The castors under a runway plough and broom must not turn more than 90° to either side, or their wheels would strike the tool. Each has an upright stem in a fixed steel housing of 80 mm outside diameter, which ends 655 mm above the pavement on the broom and 560 mm on the plough; below it turns a 20 mm thick crown plate, 184 mm wide with its top at 550 mm, which may be cut to suit and on the broom can be set up to 100 mm higher. A wheel trails 140 mm behind its stem and can be pushed sideways with 2.5 kN, and 160 stops are needed a year.

A round bar welded upright to the side of the housing, with its lower end in a curved slot of the crown, stops the wheel at both ends of its turn. I saw it from 30 mm S355 bar.

Touching the 80 mm housing, the bar's centre lies 55 mm from the stem. The wheel's push grows there to 2.5 x 140/55 = 6.4 kN. On the broom the bar hangs free for 114 mm, so it bends with 0.73 kN m, or 274 MPa against 345. A 25 mm bar would yield.

At 193 mm one length suits both tools: it laps the broom's housing by 70 mm and the plough's by 165. It ends 2 mm above the crown's underside. When the broom's crown is set higher, the bar simply passes down through the slot.

The part in build123d (millimetres):

```python
"""Castor stop."""

from functools import cache
from build123d import *

CROWN_Z = (530, 550)
HOUSING_D = 80
HOUSING_Z = (655, 945)
STOP_D = 30
STOP_R = (HOUSING_D + STOP_D) / 2


def station(axis, span):
    """The sketch plane from which an extrusion covers the span."""
    return Plane.XZ.offset(-max(span)) if axis == "y" else {"x": Plane.YZ, "z": Plane.XY}[axis].offset(min(span))


def prism(axis, span, wires, mode, at):
    plane = Plane(at * station(axis, span).location)
    extrude([plane * Face(w) for w in wires], abs(span[1] - span[0]), dir=plane.z_dir, mode=mode)


def rods(axis, span, d, spots=((0, 0),), mode=Mode.ADD, at=Location()):
    prism(axis, span, [Wire.make_circle(d / 2, Plane((u, v, 0))) for u, v in spots], mode, at)


@cache
def make_castor_stop():
    with BuildPart() as p:
        rods("z", (CROWN_Z[0] + 2, HOUSING_Z[0] + 70), STOP_D, [(STOP_R, 0)])
    return p.part


result = make_castor_stop()
```
